In a car door lock, this lever turns with the key and moves the latch cable. x runs along the lock's axis from the lever's outer face; the arm points to -y.

- Cable: 4.5 mm eye, 27 mm from the axis, 74 N.
- Pivot: 9.6 mm journal between a 10.5 mm rim at x 3.9 and an 11.8 mm collar at x 9.1. The rim is spread once the lever is on.
- Drive: a sliding ring, 17.4 mm across flats at y ±8.7, radius 10.2, x 9.2 to 12.7. It brings 2 N m and must shift 1.6 mm towards -z.
- Return spring: coil of 27.8 mm bore, x 5.8 to 12.6, shrinking to 26.9. Its legs on -y are 6.6 mm apart at radius 16, 6.1 at 16.9; the lever must push either one. A fixed post stands behind the arm, from x 3.5 on and from radius 17.3 to 20.3.
- Stop: housing groove above the axis, x 12.9 to 15.2, radius 10.35 to 13.15, 120° long; allow ±45°.
- Light; -40 to 80 °C; 200,000 a year.

Light weight and many features in one piece point to injection-moulded PA6-GF30. It is parted at the back of the arm, with no undercuts.

A cup 23 mm across cores out the body, leaving a drum wall near 1.8 mm. Six 1 mm ribs tie the hub to it. The drum is 26.4 mm across, so the coil still clears it when wound tightest.

The arm tapers to the eye and is 3 mm thick, with edge and middle ribs. The cable's 74 N bends it lightly, at about 8 MPa where it leaves the drum. The eye's boss is thickened to 4.4 mm.

Behind the floor, two flat guides 17.5 mm apart take the ring and let it shift. A finger from radius 15.3 to 16.9 fills the space between the spring's legs and pushes whichever lies ahead. A small step opposite the arm seats the coil. The stop lug is 30° wide, which leaves 45° each way in the groove.

The model, in CadQuery:

```python
"""Lever."""

import cadquery as cq
from math import asin, cos, radians, sin, tan

DRAFT, CORE_DRAFT, FACE_DRAFT = 1, 0.6, 2  # degrees: arm, cup, spokes and tabs; drum, finger, guides and lug; the arm's pockets
SMALL_EDGE, EDGE, BLEND = 0.3, 0.5, 0.8  # radii
PLAY = 0.1
FIT = 0.1  # the sliding ring's whole play between the guides
REAR_X = 12.9
STOP_X, STOP_R, STOP_ANGLE = 15.2, (10.6, 12.9), 15  # the lever's stop lug, in an arc groove
RIM_R, ARM_T, CUP_R, DRUM_R = 13.5, 3, 11.5, 13.2
ARM_L, EYE_R, EYE_D, EYE_T = 27, 4, 4.5, 4.4
RIB_T, RIB_H = 1.2, 1.2
HUB_X, HUB_R, SPOKES, SPOKE_X, SPOKE_T = 4, 6, 6, 4.2, 1
TAB_R, TAB_W, TAB_T = 16.3, 2.6, 1.5
FINGER_X, FINGER_R, FINGER_T = 13.3, 15.3, 1.6
KEEPER_X, KEEPER_R = 6.3, 14.9  # a step behind the tab, on which the coil seats
FLOOR_X, FLOOR_T = 7.2, 1.8
GUIDE_HOLLOW_Y, GUIDE_HOLLOW = 11.1, (1.3, 3.6)
WIRE = 1.1
COIL_R = 14.45
KNEE_R, KNEE_ANGLE, LEG_LEAN = 1.4, 9, 16
TAIL_R = 4.8
LIFT = 1.5
SLIDE_R, SLIDE_W = 10.2, 17.4
DRUM_END_X = REAR_X - 3 * PLAY


def slope(angle):
    return tan(radians(angle))


def across(x):
    """A plane square to the lock's axis; a sketch on it has y to the right and z upward."""
    return cq.Workplane("YZ").workplane(offset=x)


def drafted(section, x, length, angle):
    """A section at x, extruded along the lock's axis and narrowed by the draft."""
    solids = []
    for face in section:
        start = face.outerWire()
        end = start.offset2D(-abs(length) * slope(angle), "intersection")[0]
        solids.append(cq.Solid.makeLoft([start, end.moved(cq.Location((0, 0, length)))]))
    return cq.Workplane(obj=cq.Compound.makeCompound(solids).moved(across(x).plane.location))


def arm_section(inset):
    """Rim and arm, drawn in from their outline."""
    taper = asin((RIM_R - EYE_R) / ARM_L)
    rim, eye = RIM_R - inset, EYE_R - inset
    rim_y, rim_z = -rim * sin(taper), rim * cos(taper)
    eye_y, eye_z = -ARM_L - eye * sin(taper), eye * cos(taper)
    outline = (
        cq.Workplane("XY")
        .moveTo(rim_y, -rim_z)
        .threePointArc((rim, 0), (rim_y, rim_z))
        .lineTo(eye_y, eye_z)
        .threePointArc((-ARM_L - eye, 0), (eye_y, -eye_z))
        .close()
    )
    return cq.Sketch().face(outline.val())


def between_legs(inner, outer):
    """The section that fits between the spring's legs, from one distance from the axis to another."""
    knee_y = -(COIL_R + KNEE_R) * cos(radians(KNEE_ANGLE)) - KNEE_R * sin(radians(LEG_LEAN))
    knee_z = (COIL_R + KNEE_R) * sin(radians(KNEE_ANGLE)) + KNEE_R * cos(radians(LEG_LEAN))
    half = [knee_z - WIRE / 2 + 0.03 - (r + knee_y) * slope(LEG_LEAN) for r in (inner, outer)]
    return cq.Sketch().polygon(
        [(-inner, half[0]), (-outer, half[1]), (-outer, -half[1]), (-inner, -half[0]), (-inner, half[0])]
    )


# rim and arm
lever = drafted(arm_section(0), ARM_T, -ARM_T, DRAFT).faces("<X").edges().fillet(EDGE)

# between the arm's three ribs
pockets = (
    arm_section(RIB_T)
    .circle(DRUM_R, mode="s")
    .rect(2 * ARM_L, RIB_T, mode="s")
    .push([(-ARM_L, 0)])
    .circle(EYE_R - SMALL_EDGE, mode="s")
    .reset()
    .vertices()
    .fillet(SMALL_EDGE)
)
lever = lever.cut(drafted(pockets, 0, RIB_H, FACE_DRAFT))

# drum
drum = (
    cq.Workplane("XY")
    .polyline([
        (ARM_T, 0),
        (DRUM_END_X, 0),
        (DRUM_END_X, DRUM_R - (DRUM_END_X - ARM_T) * slope(CORE_DRAFT)),
        (ARM_T, DRUM_R),
    ])
    .close()
    .revolve(360, (0, 0, 0), (1, 0, 0))
)
lever = lever.union(drum)

# cup, round the hub
cup = (
    cq.Sketch()
    .polygon([
        (0, 0),
        (HUB_X, 0),
        (HUB_X, HUB_R),
        (FLOOR_X, HUB_R + 0.1),
        (FLOOR_X, CUP_R - FLOOR_X * slope(DRAFT)),
        (0, CUP_R),
        (0, 0),
    ])
    .vertices(">X")
    .fillet(EDGE)
)
lever = lever.cut(cq.Workplane("XY").placeSketch(cup).revolve(360, (0, 0, 0), (1, 0, 0)))

# the hub's ribs, which blend into it
spokes = cq.Sketch().circle(HUB_R - 2 * PLAY)
for i in range(SPOKES // 2):
    spokes = spokes.rect(2 * (CUP_R + EDGE), SPOKE_T, angle=i * 360 / SPOKES)
spokes = (
    spokes.clean()
    .vertices(cq.selectors.BoxSelector((-HUB_R, -HUB_R, -1), (HUB_R, HUB_R, 1)))
    .fillet(2 * BLEND)
)
lever = lever.union(drafted(spokes, FLOOR_X + EDGE, SPOKE_X - FLOOR_X - EDGE, DRAFT))

# the eye's boss
boss = across(ARM_T).center(-ARM_L, 0).circle(EYE_R - 0.1).extrude(EYE_T - ARM_T)
lever = lever.union(boss.faces(">X").edges().fillet(EDGE))

# tab and step that keep the coil in place
for reach, width, length in ((TAB_R, TAB_W, TAB_T), (KEEPER_R, RIB_T, KEEPER_X - ARM_T)):
    root = CUP_R + 1
    tab = (
        cq.Sketch()
        .push([((root + reach) / 2, 0)])
        .rect(reach - root, width)
        .reset()
        .vertices(">X")
        .fillet(SMALL_EDGE)
    )
    lever = lever.union(drafted(tab, ARM_T, length, DRAFT))

# carries one leg of the spring or the other
finger = (
    between_legs(FINGER_R - 1, FINGER_R + FINGER_T)
    .circle(FINGER_R + FINGER_T, mode="i")
    .circle(FINGER_R, mode="s")
    .vertices()
    .fillet(EDGE + 0.1)
)
lever = lever.union(drafted(finger, ARM_T, FINGER_X - ARM_T, CORE_DRAFT))

# for the slide and its lift, between two cored guides
room = (
    cq.Sketch()
    .push([(0, -LIFT / 2)])
    .circle(SLIDE_R + LIFT / 2 + 3 * PLAY)
    .reset()
    .rect(SLIDE_W + FIT, 2 * DRUM_R, mode="i")
    .vertices()
    .fillet(1)
)
guides = (
    cq.Sketch()
    .push([(-GUIDE_HOLLOW_Y, 0), (GUIDE_HOLLOW_Y, 0)])
    .rect(*GUIDE_HOLLOW)
    .reset()
    .vertices()
    .fillet(EDGE + 0.1)
)
for hollow in (room, guides):
    core = drafted(hollow, DRUM_END_X, FLOOR_X + FLOOR_T - DRUM_END_X, CORE_DRAFT)
    lever = lever.cut(core.faces("<X").edges().fillet(SMALL_EDGE))

# stop lug
wedge_z = 2 * STOP_R[1]
wedge_y = wedge_z * slope(STOP_ANGLE)
stop = (
    cq.Sketch()
    .polygon([(0, 0), (wedge_y, wedge_z), (-wedge_y, wedge_z), (0, 0)])
    .circle(STOP_R[1], mode="i")
    .circle(STOP_R[0], mode="s")
    .vertices()
    .fillet(SMALL_EDGE)
)
lever = lever.union(drafted(stop, DRUM_END_X, STOP_X - 2.5 * PLAY - DRUM_END_X, CORE_DRAFT))

# bores for the journal and the cable's end
bores = across(0).circle(TAIL_R + PLAY).moveTo(-ARM_L, 0).circle(EYE_D / 2).extrude(REAR_X)
lever = lever.cut(bores)
lever = (
    lever.faces("<X")
    .edges("%CIRCLE")
    .filter(lambda e: round(e.radius(), 2) in (CUP_R, EYE_D / 2))
    .fillet(SMALL_EDGE)
)

result = lever
```
